Wanted: the insulating body of a motor's power connector, 20,000 a year. Datum: its centre, on the housing's flat top; x lengthwise, sizes in mm.

- Housing: window 10.6 × 8.6, corners R2, centred at x = 1.9, through a metal wall up to 2.7 thick. Four M2 threads on 23.2 × 13.7, right through the wall and outside the seal; thread sealant on the screws closes them.
- Five contacts, each crimped to an insulated lead: phases at x = 5.4, 1.8, −1.8, y = −1.9; brake at x = ±1.8, y = 2.6. Pins 1.2 in diameter, tips at 8.25.
- Earth: a stud already on the housing at (−5.4, −1.9); washer 3.9 × 0.5, hexagon 3 × 1.3, pin 1.2 up to 9.05.
- Seal: rubber ring, 1 wide and 1.2 high, centred on a 17.6 × 12.6 rectangle with R2.6 corners.
- Plug: made to suit, held by two M2 screws at x = ±11.2.
- 220 V: at least 7 of creepage between phases. IP67 when plugged.

The leads must be sealed and their crimps insulated, so the body is moulded round all five contacts in flame-retardant PBT-GF30. Two nuts for the plug's screws are moulded in as well.

The base is 27.5 × 18 × 5 mm, with corner pockets for the screw heads. A wall about 1 mm thick rises to 9.3 mm and protects every pin, the earth pin included.

Pins 3.6 mm apart have only 2.4 mm between them. Barriers 0.9 mm thick and 2.8 mm high lengthen the path to 1.5 + 2 × 2.8 + 0.9 = 8 mm. They also key the plug.

Below the base a nose fits the window with 0.05 mm a side and locates the socket. Its 0.8 mm skirt reaches 2.7 mm down, so the leads never touch the metal edge.

A stepped hole slides over the earth stud; its step lies 0.15 mm above the hexagon and keeps the stud from backing out. The seal's groove is 1.5 × 0.95 mm, which squeezes the rubber by 0.25 mm. An arch stands on the front wall; a slide forms its hollow.

The model, in CadQuery:

```python
"""Power socket."""

import cadquery as cq

CLEAR = {2: 2.2, 2.5: 2.7, 3: 3.4, 4: 4.5}
POWER_BASE = (27.5, 18, 5)
POWER_SHROUD = (15.6, 11.6, 9.3)
POWER_EAR = 3.2
POWER_SCREWS, POWER_NUTS, POWER_FLOOR = (23.2, 13.7), 22.4, (4.2, 5.4)  # floor: the height of the contacts' collars, and its top
POWER_ARCH = (4.2, 2.3, 0.6)  # radii of the arch on the shroud's front, and how far it stands out
POWER_WINDOW, POWER_WINDOW_AT, POWER_GASKET = (10.6, 8.6, 2), (1.9, 0), (17.6, 12.6, 2.6)
NOSE_PLAY, NOSE_L, SKIRT_L, SKIRT_WALL = 0.1, 1, 2.7, 0.8  # the socket's nose locates it and lines the window
POWER_PITCH, PHASE_ROW, BRAKE_ROW = 3.6, -1.9, 2.6
POWER_PINS = {"U": (1.5 * POWER_PITCH, PHASE_ROW), "V": (POWER_PITCH / 2, PHASE_ROW), "W": (-POWER_PITCH / 2, PHASE_ROW),
              "0 V": (POWER_PITCH / 2, BRAKE_ROW), "24 V": (-POWER_PITCH / 2, BRAKE_ROW)}
BARRIER_T, BARRIER_H = 0.9, 2.8  # each pin stands in a cell: 8 of creepage between phases and to earth, 8.9 to the brake's pins
EARTH_PIN = (-1.5 * POWER_PITCH, PHASE_ROW)
EARTH_HEX = (3, 1.3)
LOCK_WASHER = (3.9, 2.2, 0.5)
PHASE_LEAD = 1.4
BRAKE_LEAD = 1.1
POWER_CONTACT = ((1.2, 3.8), (2.1, 0.5), (1.8, 1, 3.2))
SHROUD_WALL = 1
SOCKET_R = 2
MOULD_DRAFT = 1
HEAD_ROOM = 2.3
INSERT = (3, 3)
SEAL_GROOVE = (1.5, 0.95)


def level(z):
    return cq.Workplane("XY", origin=(0, 0, z))


def corners(length, width):
    return [(i * length / 2, j * width / 2) for i, j in ((1, 1), (-1, 1), (-1, -1), (1, -1))]


POWER_NUT_SPOTS = [(POWER_NUTS / 2, 0), (-POWER_NUTS / 2, 0)]


def ring(d, z=0, at=((0, 0),)):
    return level(z).pushPoints(at).circle(d / 2)


def pad(length, width, r, z=0, at=((0, 0),)):
    outline = cq.Sketch().rect(length, width).vertices().fillet(r)
    return level(z).pushPoints(at).placeSketch(outline)


def loop(size, width, height):
    """A band of that width along a rounded rectangle."""
    length, across, r = size
    outer = pad(length + width, across + width, r + width / 2).extrude(height)
    return outer.cut(pad(length - width, across - width, r - width / 2).extrude(height))


def crimped(pin, floor, size, lead_d, end):
    """A contact with the end of its lead, down to z = end: as it stands in the socket's mould."""
    (pin_d, length), (collar, height), (barrel, _, tail) = size
    low, high = floor[0] - height / 2, floor[0] + height / 2
    barrel_end, tip = low - tail, high + length
    profile = [(0, end), (lead_d / 2, end), (lead_d / 2, barrel_end), (barrel / 2, barrel_end), (barrel / 2, low),
               (collar / 2, low), (collar / 2, high), (pin_d / 2, high), (pin_d / 2, tip - pin_d / 2), (pin_d / 4, tip), (0, tip)]
    return cq.Workplane("XZ", origin=(*pin, 0)).polyline(profile).close().revolve(360, (0, 0), (0, 1))


def power_harness():
    return [crimped(pin, POWER_FLOOR, POWER_CONTACT, PHASE_LEAD if pin[1] == PHASE_ROW else BRAKE_LEAD, -NOSE_L) for pin in POWER_PINS.values()]


def socket(base, shroud, floor, gasket):
    """Base and shroud of the socket, with the seal's groove. It is moulded round the crimps and the leads' insulation, so no bare metal shows on its underside."""
    mouth = pad(shroud[0] - 2 * SHROUD_WALL, shroud[1] - 2 * SHROUD_WALL, 0.7, shroud[2])
    return (
        pad(*base[:2], SOCKET_R).extrude(base[2], taper=MOULD_DRAFT)
        .union(pad(*shroud[:2], 1.7, base[2]).extrude(shroud[2] - base[2], taper=MOULD_DRAFT))
        .cut(mouth.extrude(floor[1] - shroud[2], taper=MOULD_DRAFT))
        .cut(loop(gasket, *SEAL_GROOVE))
    )


def head_pockets(z):
    """Room for the screw heads, open to the nearest edges."""
    side = 2 * HEAD_ROOM + 3
    return pad(side, side, HEAD_ROOM - 0.1, z, corners(POWER_SCREWS[0] + 3, POWER_SCREWS[1] + 3))


def arch(r, inner, z):
    """A half ring that stands on z, inside the front wall of the power socket's shroud."""
    return (
        cq.Workplane("XZ", origin=(0, (POWER_SHROUD[1] - SHROUD_WALL) / 2, z))
        .moveTo(r, 0)
        .threePointArc((0, r), (-r, 0))
        .lineTo(-inner, 0)
        .threePointArc((0, inner), (inner, 0))
        .close()
    )


screws, between_rows = corners(*POWER_SCREWS), (PHASE_ROW + BRAKE_ROW) / 2
length, width, r = POWER_WINDOW


def nose(inset, z):
    return pad(length - 2 * inset, width - 2 * inset, r - inset, z, [POWER_WINDOW_AT])


part = (
    socket(POWER_BASE, POWER_SHROUD, POWER_FLOOR, POWER_GASKET)
    .cut(head_pockets(POWER_EAR).extrude(POWER_BASE[2], taper=-MOULD_DRAFT))
    .cut(ring(CLEAR[2], at=screws).extrude(POWER_EAR))
    .cut(ring(INSERT[0], POWER_BASE[2], POWER_NUT_SPOTS).extrude(-INSERT[1]))
    .union(arch(*POWER_ARCH[:2], POWER_BASE[2]).extrude(-(SHROUD_WALL / 2 + POWER_ARCH[2])))
)

# barriers between the pins; they also key the plug
reach = (POWER_SHROUD[1] - SHROUD_WALL) / 2 + between_rows
barriers = (
    cq.Sketch()
    .push([(0, between_rows)])
    .rect(POWER_SHROUD[0] - SHROUD_WALL, BARRIER_T)
    .reset()
    .push([(-POWER_PITCH, between_rows - reach / 2), (POWER_PITCH, between_rows - reach / 2)])
    .rect(BARRIER_T, reach)
    .reset()
    .rect(BARRIER_T, POWER_SHROUD[1] - SHROUD_WALL)
    .clean()
)
part = part.union(level(POWER_FLOOR[1]).placeSketch(barriers).extrude(BARRIER_H, taper=MOULD_DRAFT))

part = part.union(nose(NOSE_PLAY / 2, 0).extrude(-SKIRT_L))
part = part.cut(nose(NOSE_PLAY / 2 + SKIRT_WALL, -NOSE_L).extrude(NOSE_L - SKIRT_L))
slot = pad(length - 2.4, 1.2, 0.5, -NOSE_L, [(POWER_WINDOW_AT[0], between_rows)])  # cores the floor out between the rows
part = part.cut(slot.extrude(NOSE_L + POWER_EAR, taper=MOULD_DRAFT))
for d, height in ((LOCK_WASHER[0] + 0.1, LOCK_WASHER[2] + 0.1), (1.25 * EARTH_HEX[0], LOCK_WASHER[2] + EARTH_HEX[1] + 0.15),
                  (POWER_CONTACT[0][0] + 0.1, POWER_FLOOR[1])):  # it slides over the earth contact, and keeps it from unscrewing
    part = part.cut(ring(d, at=[EARTH_PIN]).extrude(height))
for lead in power_harness():
    part = part.cut(lead)

result = part
```
